A pneumatic balancer's two ropes end in a heavy housing that keeps them taut when the hook is empty and lets everything below it swivel. Heights count from its underside. A 20 mm stem comes up the middle through a bronze bush, 26 mm outside and 16 mm long, at 4.3 to 20.3 mm. Under the bush, a 25 mm shoulder of the stem reaches 4 mm into the housing; when the hook is set down, the bush rests on it, so the bush must stay put. A thrust bearing, 35 mm outside and 10 mm high, sits at 22 mm and carries 0.63 kN; an M16 nut on the stem stands above it to 55 mm. A lid lies on top at 78 mm, with four M5 screws on a 68 mm circle. From it two rope stops, 6.4 mm thick, hang down 42 mm at 23 mm each side of the axis. The housing should weigh at least 1.5 kg and have no edges that hurt a hand.

Here weight is wanted, so a solid steel bar is better than a light housing with ballast. Turned from S355 to 82 mm diameter and 78 mm long, the finished piece weighs about 2.0 kg.

The upper room is 58 mm wide. The rope stops reach 26.2 mm from the axis, so they clear its wall by 2.8 mm, and they pass outside the nut. The lid's screws at 34 mm radius then fit in the remaining wall, with 4.5 mm of steel outside the threads.

Below the room, a 36 mm recess holds the thrust bearing, with 1 mm of play, on a solid floor 22 mm thick. The floor's 26 mm bore holds the bush, and two M6 set screws at right angles lock it.

The lower rim has a 1.5 mm chamfer for the hand, and zinc plating protects the steel.

CAD program (CadQuery, mm):

```python
"""Rope weight. Keeps the ropes taut, and houses the swivel's bearings."""

import cadquery as cq

PITCH = {4: 0.7, 5: 0.8, 6: 1, 8: 1.25, 10: 1.5, 12: 1.75, 16: 2}
WEIGHT_D = 82
WEIGHT_Z = 319
WEIGHT_L = 78
LID_PCD = 68
WEIGHT_SCREW_Z = 331
WEIGHT_ROOM, THRUST_Z, B51104, STEM_BUSH = 58, 341, (20, 35, 10), (20, 26, 16)

LID_TAP = 13
WEIGHT_SEAT = THRUST_Z - WEIGHT_Z
ROPE_WEIGHT = [
    (STEM_BUSH[1] / 2, 0.5),
    (STEM_BUSH[1] / 2 + 0.5, 0),
    (WEIGHT_D / 2 - 1.5, 0),
    (WEIGHT_D / 2, 1.5),
    (WEIGHT_D / 2, WEIGHT_L - 0.5),
    (WEIGHT_D / 2 - 0.5, WEIGHT_L),
    (WEIGHT_ROOM / 2 + 0.5, WEIGHT_L),
    (WEIGHT_ROOM / 2, WEIGHT_L - 0.5),
    (WEIGHT_ROOM / 2, WEIGHT_SEAT + 5),
    ((B51104[1] + 1) / 2 + 0.5, WEIGHT_SEAT + 5),
    ((B51104[1] + 1) / 2, WEIGHT_SEAT + 4.5),
    ((B51104[1] + 1) / 2, WEIGHT_SEAT),
    (STEM_BUSH[1] / 2, WEIGHT_SEAT),
]

weight = cq.Workplane("XZ").polyline(ROPE_WEIGHT).close().revolve(360, (0, 0, 0), (0, 1, 0))

for d, depth in ((5, LID_TAP), (5 - PITCH[5], LID_TAP + 3)):
    weight = (
        weight.faces(">Z")
        .workplane(origin=(0, 0, WEIGHT_L))
        .polarArray(LID_PCD / 2, 45, 360, 4)
        .hole(d, depth)
    )

# the two set screws that lock the bush, towards +Y and -X
for plane in ("XZ", "YZ"):
    screw = (
        cq.Workplane(plane, origin=(0, 0, WEIGHT_SCREW_Z - WEIGHT_Z))
        .circle(6 / 2)
        .extrude(-WEIGHT_D)
    )
    weight = weight.cut(screw)

result = weight
```
